We need 20,000 a year of the section behind a servo motor's rear shield. It carries the resolver's stator and, on top, a swivelling electronics module. No bearing load reaches it.

Datum: front joint face, motor axis, y up; the body is 96 mm square with 18 mm corner hollows.
- In front: a 66 mm spigot, 4.5 mm long, with an O-ring. M4 x 30 screws enter the shield at (43, 24.5) and the three points 90° apart.
- Behind, at z = 33.5: a cover with an 83 mm pilot, 3 mm long, a rubber gasket in its face round the opening, and M5 x 16 screws at (43, -24.5) and (-43, 24.5), 10 mm of each beyond the joint.
- Resolver: flange 55 x 2.5 mm, front at z = 19.65. It is turned to set zero, then clamped by a ring with M3 screws on a 60.6 mm circle at 30°, 150° and 270°.
- Module: foot face at y = 49, centre x = 14, z = 18; 21.75 mm pilot, M3 screws on a 22.6 mm square outside its seal, reaching 4.4 mm in. Signal leads pass through its middle.

Oil mist must stay out.

Pockets, ribs and a side opening in one piece call for die casting in A380, with a slide for the module's opening. Seats, faces, threads and the way for the leads are machined.

A tube inside the housing rises to z = 22 and carries the resolver. Its seat is 2.35 mm deep, so the 2.5 mm flange stands 0.15 mm proud and the clamp ring presses on the flange, not on the tube. The tube is notched under the module to let the leads bend and pass.

The module's screws lie outside its seal, so a through hole would leak. The M3 holes are blind and flat-bottomed, 6.4 mm deep, and two ribs under the roof leave at least 0.8 mm below them.

The M4 heads sit in corner pockets at z = 21, which lets 30 mm screws reach the shield and keeps the heads inside the outline. The cover's M5 holes have 11.2 mm of thread for the 10 mm of screw.

CAD program (CadQuery, mm):

```python
"""Resolver housing."""

import math
import cadquery as cq

HALF = 48                      # shaft height, and half the body's width
LOBE = 30                      # half width of the flats between the corner hollows
HOLLOW_R, EDGE_R = 8, 3
FRONT_L = 29
SHELL_L = 57.5
REAR_L = 31
HOUSING_L = 33.5
SHELL_AT = FRONT_L
REAR_AT = SHELL_AT + SHELL_L
HOUSING_AT = REAR_AT + REAR_L
PAD_H = 49                     # the pad under the module, above the axis
PAD_W = 29.4
DRAFT = 0.9                    # on the castings' outsides
STOCK, GATE_STOCK = 0.5, 0.8   # left on cast faces that are machined; the gate lies in the thicker layer
SEAM_R = 1.4
WALL = 3
LUG = (43, 24.5)               # first of the four housing screws; the others follow at 90 degrees
COVER_SCREWS = [(LUG[0], -LUG[1]), (-LUG[0], LUG[1])]
CLEAR = {2: 2.4, 3: 3.4, 4: 4.5, 5: 5.5}
PITCH = {2: 0.4, 3: 0.5, 4: 0.7, 5: 0.8, 6: 1, 10: 1}
DRILL_POINT = 140
FLAT_SPARE = 1.6               # pitches of flat-bottomed hole under a thread that must not reach the sealed room
SEAT_L = 5
REAR_SPIGOT_D = 66
COVER_PILOT_D = 83
SEAL_LEAD = (0.4, 0.8)
FOOT_HOLES = 22.6
MODULE_AT = (14, 135.5)
MODULE_BORE, MODULE_BORE_L, MODULE_THREAD_L = 22, 8, 5.6
FOOT_RIB_W, FOOT_RIB_AT = 6.4, 41.2                          # under the module foot's threads
TUBE_WAY_AT, TUBE_WAY_D, TUBE_WAY_L = -5.5, 8, 24
TUBE_NOTCH_D, TUBE_NOTCH_L = 14, 20.5                        # room for the leads to bend under their plugs
LUG_SEAT, LUG_POCKET = 21, (38.3, 18.5, 5)
ROOM_R, ROOM_REACH, ROOM_ARM = 41.3, 43.4, (15.5, 17, 25.4)  # the room in housing and cover
TUBE_L, TUBE_FLANGE, CLAMP_THREAD_L = 22, 5, 6.5
RESOLVER_FLANGE_D = 55
RESOLVER_FLANGE_T = 2.5
RESOLVER_SEAT = TUBE_L - RESOLVER_FLANGE_T + 0.15   # its flange stands proud, so the clamp ring bears on it
CLAMP_CIRCLE = 60.6
COVER_THREAD_L = 11.2


def polar(radius, angle):
    return radius * math.cos(math.radians(angle)), radius * math.sin(math.radians(angle))


def turned_by(point, angle):
    (x, y), (c, s) = point, polar(1, angle)
    return x * c - y * s, x * s + y * c


def square_of(centre, side):
    return [(centre[0] + i * side / 2, centre[1] + j * side / 2) for i, j in ((-1, -1), (1, -1), (1, 1), (-1, 1))]


def blends(corners):
    """For each corner (x, y) or (x, y, radius) of a closed outline: where its arc starts, its middle and its end."""
    for before, corner, after in zip(corners[-1:] + corners[:-1], corners, corners[1:] + corners[:1]):
        at, radius = cq.Vector(*corner[:2]), corner[2] if len(corner) > 2 else 0
        if not radius:
            yield at, None, at
            continue
        back, on = (cq.Vector(*before[:2]) - at).normalized(), (cq.Vector(*after[:2]) - at).normalized()
        half, inward = back.getAngle(on) / 2, (back + on).normalized()
        centre = at + inward * (radius / math.sin(half))
        yield at + back * (radius / math.tan(half)), centre - inward * radius, at + on * (radius / math.tan(half))


def shape(corners, plane="XY"):
    """A closed outline through corners (x, y) or (x, y, radius)."""
    clockwise = sum(a[0] * b[1] - a[1] * b[0] for a, b in zip(corners, corners[1:] + corners[:1])) < 0
    arcs = list(blends(corners[::-1] if clockwise else corners))
    last = arcs[-1][2]
    sketch = cq.Workplane(plane).moveTo(last.x, last.y)
    for start, middle, end in arcs:
        if (start - last).Length > 0.0001:
            sketch = sketch.lineTo(start.x, start.y)
        if middle is not None:
            sketch = sketch.threePointArc(middle.toTuple(), end.toTuple())
        last = end
    return sketch.close()


def disc(diameter, at=(0, 0)):
    return cq.Workplane("XY").moveTo(*at).circle(diameter / 2)


def turned(profile):
    """A profile of (r, z) or (r, z, radius), revolved about z."""
    return shape(profile, "XZ").revolve(360, (0, 0, 0), (0, 1, 0))


def drafted(sketch, start, end, draft, radius=0):
    """A prism along z that narrows from start to end, where its edge is rounded."""
    prism = sketch.extrude(abs(end - start), taper=draft)
    if radius:
        prism = prism.faces(">Z").edges().fillet(radius)
    if end < start:
        prism = prism.mirror("XY")
    return prism.translate((0, 0, start))


def tap_drill(size):
    return size - PITCH[size]


def drill_depth(size, thread_l, flat=False):
    return thread_l + (FLAT_SPARE if flat else 3) * PITCH[size]


def tapped(size, thread_l, flat=False):
    """A blind tapped hole from z = 0 down, with the drill's point or a flat bottom."""
    core, deep = tap_drill(size) / 2, drill_depth(size, thread_l, flat)
    point = 0 if flat else core / math.tan(math.radians(DRILL_POINT / 2))
    return turned([(0, 0), (size / 2, 0), (size / 2, -thread_l), (core, -thread_l), (core, -deep), (0, -deep - point)])


def seat(diameter, face, way):
    """(r, z) of the bore that takes a spigot, from its mouth to its floor."""
    r, (wider, deep) = diameter / 2, SEAL_LEAD
    return [(r + wider, face), (r, face + way * deep), (r, face + way * SEAT_L), (r - 1, face + way * (SEAT_L + 1))]


def body_corners(top=HALF):
    """The body's section: a square with its four corners hollowed."""
    quarter = [(HALF, LOBE, EDGE_R), (LOBE, LOBE, HOLLOW_R), (LOBE, HALF, EDGE_R)]
    corners = [(*turned_by((x, y), angle), radius) for angle in (0, 90, 180, 270) for x, y, radius in quarter]
    return [(round(x, 6), top if y > HALF - 1 else round(y, 6), radius) for x, y, radius in corners]


def head_pocket(walls):
    """The corner of a lobe, cut away round a screw head."""
    x, y, radius = walls
    return shape([(x, y, radius), (HALF + 8, y), (HALF + 8, LOBE + 5), (x, LOBE + 5)])


def pad_stock(across, end, top=PAD_H):
    left, right = across - PAD_W / 2, across + PAD_W / 2
    return drafted(shape([(left, HALF - 4), (right, HALF - 4), (right, top + 0.9, 0.8), (left, top + 0.9, 0.8)]), -GATE_STOCK, end + STOCK, DRAFT)


def trim(start, end):
    """Facing both ends of a section, and its pad."""
    return (
        cq.Workplane("XY")
        .box(4 * HALF, 4 * HALF, end - start, centered=(True, True, False))
        .translate((0, PAD_H - 2 * HALF, start))
    )


MODULE_Z = MODULE_AT[1] - HOUSING_AT
MODULE_PLANE = cq.Plane((MODULE_AT[0], PAD_H, MODULE_Z), (1, 0, 0), (0, 1, 0))   # on the module's pad, looking up
CLAMP_SCREWS = [polar(CLAMP_CIRCLE / 2, angle) for angle in (30, 150, 270)]


def room_sketch(outer=2.5, inner=1.5):
    """The room in housing and cover: round, with an arm into each lobe beside the screws."""
    pocket_side, screw_side, free_side = ROOM_ARM
    sketch = cq.Sketch().circle(ROOM_R)
    for angle, far in ((0, screw_side), (90, free_side), (180, screw_side), (270, free_side)):
        arm = shape([(0, -far), (ROOM_REACH, -far, outer), (ROOM_REACH, pocket_side, outer), (0, pocket_side)])
        sketch = sketch.face(arm.val(), angle=angle)
    sketch = (
        sketch.clean()
        .vertices()
        .filter(lambda corner: abs(math.hypot(corner.X, corner.Y) - ROOM_R) < 0.001)
        .fillet(inner)
        .reset()
    )
    return cq.Workplane("XY").placeSketch(sketch)


def resolver_seat():
    r = RESOLVER_FLANGE_D / 2
    return [(r + 0.3, TUBE_L), (r, TUBE_L - 0.3), (r, RESOLVER_SEAT), (r - 4, RESOLVER_SEAT)]


def module_core():
    """The opening under the sensor module, formed by a slide."""
    return drafted(disc(MODULE_BORE - 0.8), 1, FOOT_RIB_AT - PAD_H, 3).val().moved(cq.Location(MODULE_PLANE))


def resolver_housing_casting():
    r, face, flange = REAR_SPIGOT_D / 2, HOUSING_L + STOCK, TUBE_L - TUBE_FLANGE
    pilot_r = RESOLVER_FLANGE_D / 2
    casting = (
        drafted(shape(body_corners(PAD_H - 0.2)), -GATE_STOCK, face, DRAFT, SEAM_R)
        .union(pad_stock(MODULE_AT[0], HOUSING_L))
        .cut(drafted(room_sketch(), face, WALL, 1.5, 1))
    )
    for x in (MODULE_AT[0] - FOOT_HOLES / 2, MODULE_AT[0] + FOOT_HOLES / 2):
        left, right = x - FOOT_RIB_W / 2 - 0.7, x + FOOT_RIB_W / 2 + 0.7
        rib = shape([(left, FOOT_RIB_AT, 2), (right, FOOT_RIB_AT, 2), (right, ROOM_REACH + 2), (left, ROOM_REACH + 2)])
        casting = casting.union(drafted(rib, WALL - 1, face, 1.2))
    # A tube carries the resolver's seat
    casting = (
        casting
        .union(turned([(0, WALL - 1), (r + 3.1, WALL - 1), (r + 2.5, TUBE_L + STOCK, 1), (pilot_r - 0.3, TUBE_L + STOCK), (pilot_r - 0.55, RESOLVER_SEAT + STOCK), (0, RESOLVER_SEAT + STOCK)]))
        .cut(turned([(0, -GATE_STOCK), (r - 0.3, -GATE_STOCK), (r - 0.95, flange, 0.8), (pilot_r - 2.6, flange), (pilot_r - 2.8, RESOLVER_SEAT + STOCK), (0, RESOLVER_SEAT + STOCK)]))
        .cut(module_core())
    )
    pocket = drafted(head_pocket(LUG_POCKET), face, LUG_SEAT, 2, 0.6)
    lug_hole = drafted(disc(CLEAR[4] + 1, LUG), -GATE_STOCK, LUG_SEAT, 1.3)
    for angle in (0, 90, 180, 270):
        casting = casting.cut(pocket.rotate((0, 0, 0), (0, 0, 1), angle))
        casting = casting.cut(lug_hole.rotate((0, 0, 0), (0, 0, 1), angle))
    for x, y in COVER_SCREWS:
        casting = casting.cut(drafted(disc(4, (x, y)), face, HOUSING_L - 12, 1.5))
        casting = casting.cut(drafted(disc(5.6, (x - math.copysign(0.9, x), y)), -GATE_STOCK, 17.5, 2, 0.8))
    return casting


front, rear = seat(REAR_SPIGOT_D, 0, 1), resolver_seat()
cover = seat(COVER_PILOT_D, HOUSING_L, -1)
outside = REAR_SPIGOT_D / 2 + 3
housing = (
    resolver_housing_casting()
    .intersect(trim(0, HOUSING_L))
    .cut(turned([*front, (front[-1][0], 0)]))
    .cut(turned([*cover, (0, cover[-1][1]), (0, HOUSING_L)]))
    .cut(turned([(0, TUBE_L + 1), (outside, TUBE_L + 1), (outside, TUBE_L), *rear, (0, RESOLVER_SEAT)]))
)
for x, y in COVER_SCREWS:
    housing = housing.cut(tapped(5, COVER_THREAD_L).translate((x, y, HOUSING_L)))
for x, y in CLAMP_SCREWS:
    housing = housing.cut(tapped(3, CLAMP_THREAD_L).translate((x, y, TUBE_L)))
housing = (
    housing
    .cut(cq.Workplane(MODULE_PLANE).circle(MODULE_BORE / 2).extrude(-MODULE_BORE_L))
    .cut(cq.Workplane(MODULE_PLANE).circle(TUBE_NOTCH_D / 2).extrude(-TUBE_NOTCH_L))
    .cut(cq.Workplane(MODULE_PLANE).moveTo(0, -TUBE_WAY_AT).circle(TUBE_WAY_D / 2).extrude(-TUBE_WAY_L))
)
for x, y in square_of((0, 0), FOOT_HOLES):
    foot_hole = tapped(3, MODULE_THREAD_L, flat=True).translate((x, y, 0))
    housing = housing.cut(foot_hole.val().moved(cq.Location(MODULE_PLANE)))

result = housing
```
